A ducted fan pushes a ship model forward with about 0.7 N through an upright bar load cell of 5 N range, and this piece holds the cell's lower end and protects it from a forward overload. Take the cell's front face, the centre plane and the top of two rails as datum: the cell is 12 mm wide and reaches from 13 to 64 up, with M3 threads at 18 and 25, and the fan's axis is 104 up. The rails are 20 mm wide, centred 15 mm either side, with 6 mm slots for M4 nuts; their own bolts need 10 mm circles kept free 50 mm behind and 28 mm ahead of the face. Spray reaches it. One is needed a year.

One piece a year with small loads is printed, in solid PETG, standing on its foot. The foot is 58 × 50 × 7 mm: it covers both rails and ends 8 and 2 mm short of the free circles. Two 4.5 mm holes, 16 mm behind the cell's face, take the rail screws.

A post 16 mm wide and 11 thick stands in front of the cell. The cell is screwed to a pad that ends 29 mm up; above this the post steps back 0.8 mm, which leaves the cell free to bend. As a stop, the step alone would come too late: a 5 N bar of this size bends some 0.2 mm at most at full load, so the gap closes only at 5 × 0.8 / 0.2 = 20 N or more, while such cells commonly bear 1.5 times their range, or 7.5 N. So the post has an M3 thread right through it on the centre plane, 55.5 mm up, midway between the cell's two threads that hold the fan; the hole is printed at 2.5 mm and tapped. An M3 × 16 screw goes in from the front; with 6 N pushing forward on the fan's axis it is turned until it just touches the cell, and is locked with a nut. A pull backward is not stopped.

At 5 N the lower screw hole sees 5 × 86 = 430 N mm on 254 mm³, or 1.7 MPa. That is low even across the printed layers, which this load pulls apart.

CAD program (CadQuery, mm):

```python
"""Fan foot. Its post holds the load cell, and carries the stop screw against overload.
x runs forward from the stern and z up from the keel: the cell's front face lies at x = 82, the top of the rails at z = 313."""

import cadquery as cq

DEPTH = 293
BAR = 20
BAR_TOP = DEPTH + BAR
STERN_BAR_X = 10
FAN_RAIL_L = 100
FAN_RAIL_Y = 15
FAN_RAIL_X = STERN_BAR_X + BAR / 2 + FAN_RAIL_L / 2
BEAM_X, BEAM_Z, BEAM_T, BEAM_L, BEAM_HOLES = 76, 326, 6, 51, ((5, 12), (39, 46))
POST_T = 11
PRINTED_T = 7
FAN_BOLT_X = 66
CELL_GAP = 0.8
STOP_DRILL = 2.5  # tapped M3 for the stop screw


x = BEAM_X + BEAM_T
pad = BEAM_Z + BEAM_HOLES[0][1] + 4

plate = (
    cq.Workplane("XY", origin=(FAN_RAIL_X + 4, 0, BAR_TOP))
    .rect(58, 2 * FAN_RAIL_Y + BAR)
    .extrude(PRINTED_T)
    .edges("|Z")
    .fillet(4)
)
post = (
    cq.Workplane("XZ")
    .polyline([
        (x, BAR_TOP),
        (x + POST_T, BAR_TOP),
        (x + POST_T, BEAM_Z + BEAM_L),
        (x + CELL_GAP, BEAM_Z + BEAM_L),
        (x + CELL_GAP, pad + 2),
        (x, pad),
    ])
    .close()
    .extrude(8, both=True)
)
cell_holes = (
    cq.Workplane("YZ", origin=(x, 0, BEAM_Z))
    .pushPoints([(0, z) for z in BEAM_HOLES[0]])
    .circle(3.4 / 2)
    .extrude(POST_T)
)
stop_hole = (
    cq.Workplane("YZ", origin=(x, 0, BEAM_Z + sum(BEAM_HOLES[1]) / 2))
    .circle(STOP_DRILL / 2)
    .extrude(POST_T)
)
bolt_holes = (
    cq.Workplane("XY", origin=(FAN_BOLT_X, 0, BAR_TOP))
    .pushPoints([(0, s * FAN_RAIL_Y) for s in (-1, 1)])
    .circle(4.5 / 2)
    .extrude(PRINTED_T)
)

result = plate.union(post).cut(cell_holes).cut(stop_hole).cut(bolt_holes)
```
